400 a year: the rotating output of an exoskeleton's joint drive. All heights run along the joint axis from the face of the driven link.

The link has a 40 mm pilot bore 3.5 deep, clearance for six M6 on a 60 circle, and two 6 mm dowel holes on the same circle. Any hub must fit any link. The housing leaves a 74 mm pocket up to height 8.

Next come an angular-contact bearing 50 × 65 × 7 at 8 to 15, a spacer of 44 mm outside and 40.1 inside at 15 to 32, which stands on a step of the hub and is notched over the wheel's keys, a spur wheel with a 39.99 bore and two 12 × 8 × 28 keys at 32 to 46, and a second such bearing at 50 to 57. That one sits on the 40 mm bored sleeve of an M38 × 1 locknut, which is 6 long beyond 57 and sets the preload. A 30 mm magnet carrier, 6 long, goes in the outer end with its top at 62.

Torque is 125 N m; a stumble adds 380 N m of tilt.

Everything stacks on one axis, so this is a turned part, and its running accuracy comes from grinding bearing seat and both journals in one chucking. Pre-hardened 42CrMo4 needs no heat treatment afterwards that could distort it.

A 72 mm flange carries the six M6 threads and two dowel holes, which are held to a position tolerance of 0.016 mm from face and pilot; that makes hubs interchangeable. A 54 mm shoulder locates the inner bearing.

The 40 mm journal has two diameters. The outer part, 39.98, lets the wheel slide on until it has found its keys; the inner part, 40.01, grips it for the last stretch. The locknut's sleeve then slides on the smaller one.

The middle is bored to 26 mm to save weight. Counting only the 30 mm core under the 5 mm deep keyseats, 125 N m gives 54 MPa in torsion. At the outer end the bore widens to 30, and its shoulder sets the magnet's height.

The model, in CadQuery:

```python
"""Output hub. Z = 0 lies 1 mm above the link's face, so a height from that face is Z + 1."""

import cadquery as cq

SPUR_Z = 31
SPUR_W = 14
HUB_KEY = (12, 8, 28, 5)
HUB_KEY_Z = 34.5
QUENCH_R = 0.5
JOINT_BEARING = (50, 65, 7)
HUB_D = 40
RING_SHOULDER = 54
HUB_DOWEL_SEAT = 5.98
HUB_HOLLOW = (33, 17.5)
MAGNET_SEAT = (30, 55)
INNER_Z = 7
OUTER_Z = 56
HUB_END = 62
FLANGE_D = 72
FLANGE_Z = (-1, 6)
HUB_PILOT = 40
HUB_BORE = 26
NUT_THREAD = 38


def pin_profile(d, z0, z1, lead=0.4):
    return [(d - 2 * lead, z0), (d, z0 + lead), (d, z1 - lead), (d - 2 * lead, z1)]


def bore_profile(d, z0, z1, lead=0.4):
    return [(d + 2 * lead, z0), (d, z0 + lead), (d, z1 - lead), (d + 2 * lead, z1)]


HUB_SEAT, HUB_SLIDE = HUB_D + 0.01, HUB_D - 0.02  # k5 under the wheel, g5 under the locknut's sleeve
RING_SEAT = JOINT_BEARING[0] + 0.01
SPACER_Z = INNER_Z + JOINT_BEARING[2]
SEAT_END = SPUR_Z + SPUR_W - 4  # the wheel slides down to there, by when it has found both keys and is 4.5 deep in the teeth of its pinion, which end at Z 45.5
HUB_PROFILE = [(HUB_PILOT - 1.04, FLANGE_Z[0] - 3), (HUB_PILOT - 0.04, FLANGE_Z[0] - 2.5), (HUB_PILOT - 0.04, FLANGE_Z[0]), *pin_profile(FLANGE_D, *FLANGE_Z),
               (RING_SHOULDER, FLANGE_Z[1]), (RING_SHOULDER, INNER_Z), (RING_SEAT, INNER_Z), *pin_profile(RING_SEAT, INNER_Z, SPACER_Z, 0.5)[2:],
               (HUB_SEAT, SPACER_Z), (HUB_SEAT, SEAT_END - 1), (HUB_SLIDE, SEAT_END + 0.5), (HUB_SLIDE, OUTER_Z - 2), (HUB_SLIDE - 1, OUTER_Z - 1.5),
               (NUT_THREAD - 1.5, OUTER_Z - 1.5), (NUT_THREAD - 1.5, OUTER_Z + 0.5), (NUT_THREAD, OUTER_Z + 0.5), (NUT_THREAD, HUB_END - 0.6), (NUT_THREAD - 1.2, HUB_END)]
HUB_INSIDE = [*bore_profile(HUB_HOLLOW[0], FLANGE_Z[0] - 3, HUB_END)[:2], HUB_HOLLOW, (HUB_BORE, HUB_HOLLOW[1]),
              (HUB_BORE, MAGNET_SEAT[1]), MAGNET_SEAT, *bore_profile(*MAGNET_SEAT, HUB_END)[2:]]

hub = (
    cq.Workplane("XZ")
    .polyline([(d / 2, z) for d, z in HUB_PROFILE + HUB_INSIDE[::-1]])
    .close()
    .revolve(360, (0, 0), (0, 1))
)

flange = cq.Workplane("XY", origin=(0, 0, FLANGE_Z[0]))
screws = flange.polarArray(30, 30, 360, 6).circle(3).extrude(FLANGE_Z[1] - FLANGE_Z[0])
dowels = flange.polarArray(30, 0, 360, 2).circle(HUB_DOWEL_SEAT / 2).extrude(FLANGE_Z[1] - FLANGE_Z[0])

keyseat = (
    cq.Workplane("YZ", origin=(HUB_D / 2 - HUB_KEY[3], 0, HUB_KEY_Z))
    .slot2D(HUB_KEY[2], HUB_KEY[0], 90)
    .extrude(HUB_KEY[3] + 1)
    .faces("<X")
    .edges()
    .fillet(min(QUENCH_R, HUB_KEY[0] / 12))
)

result = hub.cut(screws).cut(dowels).cut(keyseat).cut(keyseat.mirror("YZ"))
```
